Background: a two-stage planetary reducer, a few millimetres across, in an actuator. This gear sits on the first stage's carrier and drives the second stage. Datum: the carrier's front face.

- Carrier: 1 mm thick, with a 1.5 mm reamed hole through its middle. Nothing may stand out at its back.
- Three planets on a radius of 2.25 mm: 15 teeth, module 0.15, 20°. They lie from 0.2 to 1.7 mm ahead of the datum, inside a fixed ring of 45 teeth. The stage must give 4:1.
- A plate lies 1.8 mm ahead. The carrier floats and can come 0.2 mm nearer to it; the gear must not touch.
- A washer with a 3 mm bore lies round the gear.
- Torque: up to 14 mN m.
- The shop can't hob below module 0.3.
- 1,500 a year, greased.

For 4:1 with a 45-tooth ring the sun needs 45/(4 - 1) = 15 teeth. Module 0.15 is too fine for the hob, so I part the gear off drawn nickel silver pinion wire and turn only its spigot.

The toothed part is 1.5 mm long. With the carrier fully forward it still clears the plate by 0.1 mm. At the planets' mid position 1.15 mm of full tooth is in mesh; 4.1 N a planet bend a tooth with about 83 MPa.

The spigot is 1.53 mm across for a press fit. That is below the teeth's root of 1.875 mm, so the teeth form a shoulder that seats on the carrier. It is 0.9 mm long and ends 0.1 mm inside the carrier's back. Even at 100 MPa of grip and a friction of 0.1 it holds 26 mN m. Chamfers of 0.15 mm ease both ends into place.

The model, in FreeCAD:

```python
"""Second sun. Its teeth start at z = 0 and z runs toward the rear, so the carrier's front face, the brief's datum, lies at z = 1.5."""

import math
import FreeCAD as App
import Part
from FreeCAD import Vector

SUN_PRESS = 0.03  # the second sun's spigot
FINE_LEAD = 0.15
MODULE, PRESSURE_ANGLE, BACKLASH = 0.15, 20, 0.015
WHEEL_TEETH = 15
END_PLAY = 0.1  # at each side of a planet: 0.4 in all, as the first carrier floats
CARRIER_T = 1
PLANET_W = 1.5
SUN_SPIGOT = 1.5  # the second sun is pressed into the first carrier up to its teeth


def polar(r, a):
    return Vector(r * math.cos(a), r * math.sin(a), 0)


def flank(teeth, thickness, low, high):
    """Three (radius, half angle) points up an involute flank, for a tooth that is so thick on its pitch circle."""
    pitch = MODULE * teeth / 2
    base = pitch * math.cos(math.radians(PRESSURE_ANGLE))
    involute = lambda r: math.sqrt(max(r * r / base ** 2 - 1, 0)) - math.acos(min(base / r, 1))
    low = max(low, base)
    return [(r, thickness / (2 * pitch) + involute(pitch) - involute(r)) for r in (low, (low + high) / 2, high)]


def gear_section(teeth, root_d, tip_d, thickness):
    """An involute wheel with a tooth on +x."""
    points = flank(teeth, thickness, root_d / 2, tip_d / 2)
    half = points[0][1]  # half angle of the tooth at its root
    step = 2 * math.pi / teeth
    edges = []
    for i in range(teeth):
        mid = i * step
        right = [polar(r, mid - a) for r, a in points]
        left = [polar(r, mid + a) for r, a in points]
        root_right = polar(root_d / 2, mid - half)
        root_left = polar(root_d / 2, mid + half)
        next_root = polar(root_d / 2, mid + step - half)
        edges += [
            Part.LineSegment(root_right, right[0]).toShape(),
            Part.Arc(*right).toShape(),
            Part.Arc(right[2], polar(tip_d / 2, mid), left[2]).toShape(),
            Part.Arc(*reversed(left)).toShape(),
            Part.LineSegment(left[0], root_left).toShape(),
            Part.Arc(root_left, polar(root_d / 2, mid + step / 2), next_root).toShape(),
        ]
    return Part.Face(Part.Wire(edges))


WHEEL_D = MODULE * (WHEEL_TEETH + 2)
WHEEL = (WHEEL_TEETH, MODULE * (WHEEL_TEETH - 2.5), WHEEL_D, math.pi * MODULE / 2 - BACKLASH)  # teeth, root and tip diameter, tooth thickness


def wheel(width):
    """A length of pinion wire. Its teeth are chamfered at the front, where they slide into mesh."""
    blank = gear_section(*WHEEL).extrude(Vector(0, 0, width))
    lead = Part.makeCylinder(WHEEL_D, 2 * FINE_LEAD).cut(
        Part.makeCone(WHEEL_D / 2 - FINE_LEAD, WHEEL_D / 2 + FINE_LEAD, 2 * FINE_LEAD))
    return blank.cut(lead)


spigot = Part.makeCylinder((SUN_SPIGOT + SUN_PRESS) / 2, CARRIER_T - END_PLAY, Vector(0, 0, PLANET_W))
sun = wheel(PLANET_W).fuse(spigot)
top = PLANET_W + CARRIER_T - END_PLAY
sun = sun.makeChamfer(FINE_LEAD, [e for e in sun.Edges if abs(e.CenterOfMass.z - top) < 1e-4])

result = sun
Part.show(result)
```
